At the end of a pH meter's folding arm, this part carries the electrode over the beaker. It is also what the user holds to move the arm.

Positions are from the pivot at the arm's end.
- It turns on a 3.97 mm pin at the pivot. A levelling rod, 2.66 mm thick, turns on a 3 mm dowel, 12 mm long with 0.3 mm chamfers, fixed centrally in this part, 10 mm below the pivot and 0.9 mm forward.
- The rod's lever falls to 7.3 mm. Play may tilt the part by 0.5°; the other three joints have 0.03 mm each.
- The link's cheeks, 14 mm apart with ends of 17 mm radius, straddle it. A 7 mm wide tongue of the link passes through its middle.
- The electrode stands upright 28 mm forward, its shoulder 21.8 mm down. Its shaft is 12 mm, its cap 17.3 mm. The hole must be 12.2 to 12.6 mm with a lead-in, and allow under 2° of lean.
- The hand pushes with up to 5 N.
- Water, 70% ethanol, 5 to 60 °C.
- 5,000 a year.

Two blades reach up between the link's cheeks and carry a 55 mm disc for the hand and the electrode. The blades stand 7.3 mm apart at their foot, which clears the 7 mm tongue.

I mould it in PBT with 30% glass. It is stiff and hardly swells in water, so the reamed holes keep their size. The pivot hole is 4.00 mm, which gives 0.03 mm of play; over four joints that is 0.06 mm either way, and 0.06 / 7.3 = 0.47°. The dowel's hole is 2.98 mm, so it grips.

A 5 N push at the front rim, 66.5 mm out, puts 5 x 66.5 / 7.3 = 46 N on the dowel. The two blades are 2.7 mm thick there, but the dowel ends inside them and bears on 1.95 mm of each: 46 / (2 x 1.95 x 3) = 3.9 MPa, which is little for this plastic.

The electrode's hole is 12.3 mm at its foot and widens by draft to 12.55 mm. Over 14.5 mm the shaft can lean 1.7° at most. A recess 0.8 mm deep takes the cap's shoulder.

The disc is hollow from below with 2.5 mm walls, and has three open slots in its rim.

The part in OpenSCAD (millimetres):

```openscad
// Head.

$fn = 180;

WALL = 2.5;
NECK = 13;
FORK_GAP = 7.4;
LINK_R = 17;
LINK_WIDTH = 20;
ROD_OFFSET = 10;
UPPER_ROD_ANGLE = -85;
PIN = 4;
ROD_PIN = 3;
ROD_GRIP = 0.02;
HEAD = 55;
HEAD_HEIGHT = 16;
HEAD_X = 39;
HEAD_DROP = 21;
SIDE_SLOT = 14.5;
SIDE_SLOT_Y = 18;
FRONT_SLOT = 10.5;
FRONT_SLOT_X = 21;
SEAT = 12.3;  // electrode 12 hole: 12.2 to 12.6
SEAT_X = 28;
SEAT_SINK = 0.8;
CAP = 17;
UPPER_SHIFT = ROD_OFFSET * [cos(UPPER_ROD_ANGLE), 0, sin(UPPER_ROD_ANGLE)];
PIVOT_HOLE = [[0, 0, 0], PIN];
ROD_HOLE = ROD_PIN - ROD_GRIP;
HEAD_HOLES = [PIVOT_HOLE, [UPPER_SHIFT, ROD_HOLE]];
eps = 0.01;

// Round bosses or holes, narrowed upward by the draft angle.
module disc(d, z0, z1, taper = 0) {
    translate([0, 0, z0])
        cylinder(h = z1 - z0, r1 = d / 2, r2 = d / 2 - (z1 - z0) * tan(taper));
}

// Blocks or pockets, narrowed upward by the draft angle.
module slab(size, z0, z1, taper = 0) {
    shrink = 2 * (z1 - z0) * tan(taper);
    translate([0, 0, z0])
        linear_extrude(height = z1 - z0, scale = [1 - shrink / size[0], 1 - shrink / size[1]])
            square(size, center = true);
}

// An open slot that runs outward along x from its inner centre.
module slot(width, z0, z1, taper = 0) {
    hull()
        for (x = [0, SIDE_SLOT_Y])
            translate([x, 0, 0]) disc(width, z0, z1, taper);
}

// The pivots: [spot, diameter], right through along y.
module ream(holes) {
    for (hole = holes)
        translate(hole[0])
            rotate([90, 0, 0])
                cylinder(h = 2 * LINK_WIDTH, d = hole[1], center = true);
}

// The head's form, so far inside its skin: a disc with three open slots and the electrode's seat, on a neck.
module head_form(inset) {
    low = -HEAD_DROP - HEAD_HEIGHT - (inset > 0 ? eps : 0);
    top = -HEAD_DROP - inset;
    width = NECK + 0.4 - 2 * inset;
    difference() {
        union() {
            translate([HEAD_X, 0, 0]) disc(HEAD - 2 * inset, low, top, taper = 1);
            translate([9.7, 0, 0]) slab([20 - 2 * inset, width], low, top, taper = 0.5);
            if (inset > 0)
                translate([13, 0, 0]) slab([10, width], low, top, taper = 0.5);
        }
        for (side = [-1, 1])
            translate([HEAD_X, side * SIDE_SLOT_Y, 0])
                rotate([0, 0, side * 90])
                    slot(SIDE_SLOT + 2 * inset, low - eps, -HEAD_DROP + eps, taper = -1);
        translate([HEAD_X + FRONT_SLOT_X, 0, 0])
            slot(FRONT_SLOT + 2 * inset, low - eps, -HEAD_DROP + eps, taper = -1);
        translate([SEAT_X, 0, 0])
            disc(SEAT + 2 * inset, low - eps, -HEAD_DROP + eps, taper = inset > 0 ? -1 : -0.5);
    }
}

module blades() {
    foot = -HEAD_DROP - eps;  // sunk into the neck
    difference() {
        intersection() {
            rotate([90, 0, 0])
                linear_extrude(height = 2 * NECK, center = true) {
                    circle(LINK_R - 0.8);
                    polygon([[0, 0], [0, foot], [LINK_R - 0.5, foot], [LINK_R - 0.8, 0]]);
                }
            slab([60, NECK + 0.1], foot - eps, LINK_R, taper = 0.5);
        }
        slab([60, FORK_GAP - 0.1], foot - 2 * eps, LINK_R + eps, taper = -0.5);
    }
}

module head() {
    difference() {
        union() {
            difference() {
                head_form(0);
                head_form(WALL);
            }
            blades();
        }
        // the neck's back leans in under the blades
        translate([-4.72, 0, 0])
            slab([10, 20], -HEAD_DROP - HEAD_HEIGHT - eps, -HEAD_DROP + eps, taper = 1);
        translate([SEAT_X, 0, 0]) {
            disc(CAP + 1, -HEAD_DROP - SEAT_SINK, -HEAD_DROP + eps);
            disc(SEAT - 0.5, -HEAD_DROP - SEAT_SINK - 1, -HEAD_DROP - SEAT_SINK + eps, taper = -45);
        }
        ream(HEAD_HOLES);
    }
}

head();
```
